- Holds a hydraulic motor off the side plate of a ramp, in line with the shaft that it drives.
- Side plate: steel, 12 mm thick, with a 66 mm hole on the shaft's axis. It can be tapped.
- Coupling: a rigid sleeve, 60 mm in diameter, turning on the axis, and ending 41 mm outside the plate.
- Motor: SAE A two-bolt flange, 16 mm thick. Its pilot is 82.55 mm across and 6 mm high, and its two M12 x 35 screws are 106.4 mm apart.
- Torque to hold: 560 N m at most.
- The motor must come off without disturbing this part.
- Rain and road salt; 40 a year.

The coupling ends 41 mm from the plate and the motor's pilot stands 6 mm proud, so the motor's face must be more than 47 mm out. I make the adapter 50 mm long. Its 66 mm bore clears the coupling by 3 mm all round.

Every fit lies on one axis, so it is turned. Aluminium keeps a solid ring of this size light. Bare, it would corrode in road salt where it touches steel, and the motor's screws would seize in it. So it is anodised after machining, and the M12 screws go in with thread lock, which keeps salt water out of their threads.

A recess of 82.55 mm, 8 mm deep, centres the motor. That is its size after anodising: a film 0.02 mm thick grows by half of that on each side, and so narrows the recess by 0.02 mm. The M12 threads are 26 mm deep, and the screws use 19 mm of them, 1.6 diameters, which suits aluminium.

Four 9 mm holes on a 160 mm circle take long M8 screws into the plate. Each sees 560 / 0.08 / 4 = 1.75 kN sideways. They sit outside the motor's flange, so either joint can be undone alone. That circle sets the outside diameter of 190 mm.

Nothing on the ring centres it on the plate. In 9 mm holes the M8 screws let it sit 0.5 mm off the axis, and the rigid coupling would then bend the shaft at every turn. So these screws stay loose until the motor and its coupling are on the shaft, which centres the ring, and are tightened then. After that the motor can come off and go back without setting the ring again.

CAD program (CadQuery, mm):

```python
"""Motor adapter."""

import cadquery as cq

SIDES = (-1, 1)
CLEAR = {3: 3.4, 4: 4.5, 5: 5.5, 6: 6.6, 8: 9, 10: 11, 12: 13.5, 16: 17.5}  # ISO 273 medium
PITCH = {3: 0.5, 4: 0.7, 5: 0.8, 6: 1, 8: 1.25, 10: 1.5, 12: 1.75, 16: 2}
EDGE = 0.5  # lead-in chamfer
ADAPTER_D, ADAPTER_L, ADAPTER_PCD, ADAPTER_BORE = 190, 50, 160, 66
ORBIT_PILOT = 82.55  # the recess's size after anodising
ORBIT_BOLTS = 106.4


def drilled(d, depth):
    """The half section of a blind hole from its mouth down, with the drill's point."""
    return [(d / 2, 0), (d / 2, -depth), (0, -depth - 0.3 * d)]


def tapped(d, depth):
    """The same for a thread of that depth, drilled three pitches deeper."""
    return [(d / 2, 0), (d / 2, -depth), *((r, z - depth) for r, z in drilled(d - PITCH[d], 3 * PITCH[d]))]


def tapped_hole(d, depth):
    return cq.Workplane("XZ").polyline([(0, 0), *tapped(d, depth)]).close().revolve(360, (0, 0, 0), (0, 1, 0))


r, bore, pilot = ADAPTER_D / 2, ADAPTER_BORE / 2, ORBIT_PILOT / 2
adapter = (
    cq.Workplane("XZ")
    .polyline([
        (bore, 0),
        (r - 1, 0),
        (r, 1),
        (r, ADAPTER_L - 4),
        (r - 4, ADAPTER_L),
        (pilot + EDGE, ADAPTER_L),
        (pilot, ADAPTER_L - EDGE),
        (pilot, ADAPTER_L - 8),
        (bore, ADAPTER_L - 8),
    ])
    .close()
    .revolve(360, (0, 0, 0), (0, 1, 0))
)
adapter = adapter.cut(
    cq.Workplane("XY").polarArray(ADAPTER_PCD / 2, 45, 360, 4).circle(CLEAR[8] / 2).extrude(ADAPTER_L)
)
for i in SIDES:
    adapter = adapter.cut(tapped_hole(12, 26).translate((i * ORBIT_BOLTS / 2, 0, ADAPTER_L)))

result = adapter
```
